- Keeps one corner of a table frame square when the table is pushed or lifted.
- Datum: the vertical line where the inner faces of two aprons would meet at 90°, and the aprons' top edges.
- The leg fills that corner: each apron stops against it 49 mm from the datum line, and its own corner lies 67 mm out on the diagonal.
- The aprons are mahogany, 38 mm thick and 100 mm deep. Their outer faces are on show and must not be pierced.
- Each apron has a groove 10 to 18.5 mm below its top edge, which must stay open, and bores at mid-thickness that end 106 mm from the datum line.
- Takes a 400 N horizontal push at the corner, from any direction.
- Out of sight, indoors; 240 a year.

A diagonal block works as a strut or a tie, depending on which way the corner is pushed. I cut it from 32 mm mahogany, 70 mm high, with both ends mitred at 45° to glue flat against the aprons. The side towards the leg meets each apron 122 mm from the corner, which clears the leg by 19 mm. In height it runs from 23 to 93 mm down, below the groove and above the apron's lower edge.

Two 5 x 45 mm screws at each end clamp the glue and back it up. They sit 140 mm from the corner, well past the bores. They have to enter square to the apron, though the brace's face slopes there, so each gets a 13 mm pocket drilled square to the apron. The drill's point leaves a shallow cone in which the countersunk head beds, with its top 20 mm from the apron. That leaves 25 mm of screw in the apron, 13 mm short of the show face.

CAD program (FreeCAD, mm):

```python
"""Corner brace. The origin is where the aprons' inner top edges would meet."""

from math import radians, sqrt, tan

import FreeCAD as App
import Part
from FreeCAD import Vector

JOINT_DOWN = 58
RAIL_T = 32
BRACE_REACH, BRACE_H, BRACE_SCREW_AT, BRACE_SEAT, BRACE_PITCH = 122, 70, 140, 20, 34
POCKET_D, POCKET_DEEP = 13, 14  # for the brace screws' heads
BRACE_SCREW = (5, 45, 5.5, 3.5)
SIDES = (-1, 1)

BRACE_DOWN = [JOINT_DOWN + s * BRACE_PITCH / 2 for s in SIDES]

back, front = BRACE_REACH / sqrt(2), BRACE_REACH / sqrt(2) + RAIL_T
bottom = -JOINT_DOWN - BRACE_H / 2
outline = Part.makePolygon([
    Vector(-back, back, bottom),
    Vector(back, back, bottom),
    Vector(front, front, bottom),
    Vector(-front, front, bottom),
    Vector(-back, back, bottom),
])
brace = Part.Face(outline).extrude(Vector(0, 0, BRACE_H))

# Each screw hole opens into its pocket through the cone left by the pocket's drill
pocket_r, screw_r = POCKET_D / 2, BRACE_SCREW[2] / 2
point = (pocket_r - screw_r) / tan(radians(59))
axis = Vector(-1, 1, 0).normalize()
for down in BRACE_DOWN:
    seat = Vector((BRACE_SCREW_AT - BRACE_SEAT) / sqrt(2), (BRACE_SCREW_AT + BRACE_SEAT) / sqrt(2), -down)
    hole = Part.makeCylinder(screw_r, BRACE_SEAT + 1 - point, seat - axis * (BRACE_SEAT + 1), axis)
    cone = Part.makeCone(screw_r, pocket_r, point, seat - axis * point, axis)
    pocket = Part.makeCylinder(pocket_r, POCKET_DEEP, seat, axis)
    bore = hole.multiFuse([cone, pocket])
    brace = brace.cut(bore).cut(bore.mirror(Vector(0, 0, 0), Vector(1, 0, 0)))

result = brace
Part.show(result)
```
